A drone's water lance sits on a mount that rests on two level tubes. Wanted is the lower half of the clamp that holds the mount down on a tube.

- Tube: 20 mm outside, aluminium, thin-walled. Its axis is the datum.
- The upper half ends 0.5 mm above the axis and has 4.3 mm holes 14 mm to either side. Fasteners come from above, where their heads bear 20 mm over the axis.
- A pipe nut next to one clamp starts 22.5 mm from the axis.
- The mount's weight bears on the tube. The lance's overhang tries to lift the rear, with up to 50 N a clamp in a hard landing.
- It must also grip against sliding.
- Spray; 400 a year.

With fasteners coming from above and a nut close by, loose nuts underneath would be awkward, so the cap itself is tapped M4. A 30 mm screw then bites about 9.5 mm.

The cap is 38 mm long, 19 mm each way, and clears the pipe nut by 3.5 mm. Its upper face stops 0.5 mm short of the tube's axis. Together with the other half this leaves a 1 mm gap, so the screws always squeeze the tube and never just close metal on metal.

Under the tube 5 mm remains. At 14 mm wide, 50 N between the screws bends it at about 6 MPa; the grip sets the size, not the lift. It is milled from 6061: profiled on its side, faced to thickness, then tapped in a jig.

The part in FreeCAD (millimetres):

```python
"""Bar cap."""

import FreeCAD as App
import Part
from FreeCAD import Vector

SPLIT = 0.5  # each half of a clamp stands this far off the tube's axis
BAR_D = 20
BAR_SCREW = (26, 14)
BAR_CAP_T, BAR_CAP_L, BAR_CAP_H = 14, 38, 15
BOTH = (1, -1)


def drill(d, depth, at):
    return Part.makeCylinder(d / 2, depth, at - Vector(0, 0, depth))


cap = Part.makeBox(
    BAR_CAP_T,
    BAR_CAP_L,
    BAR_CAP_H - SPLIT,
    Vector(-BAR_CAP_T / 2, -BAR_CAP_L / 2, -BAR_CAP_H),
)
corners = [
    e
    for e in cap.Edges
    if abs(e.CenterOfMass.z + BAR_CAP_H) < 1e-4
    and abs(abs(e.CenterOfMass.y) - BAR_CAP_L / 2) < 1e-4
]
cap = cap.makeFillet(3, corners)
cap = cap.cut(
    Part.makeCylinder(BAR_D / 2, BAR_CAP_T, Vector(-BAR_CAP_T / 2, 0, 0), Vector(1, 0, 0))
)
cap = cap.cut([drill(4, BAR_CAP_H, Vector(0, side * BAR_SCREW[1], 0)) for side in BOTH])

result = cap
Part.show(result)
```
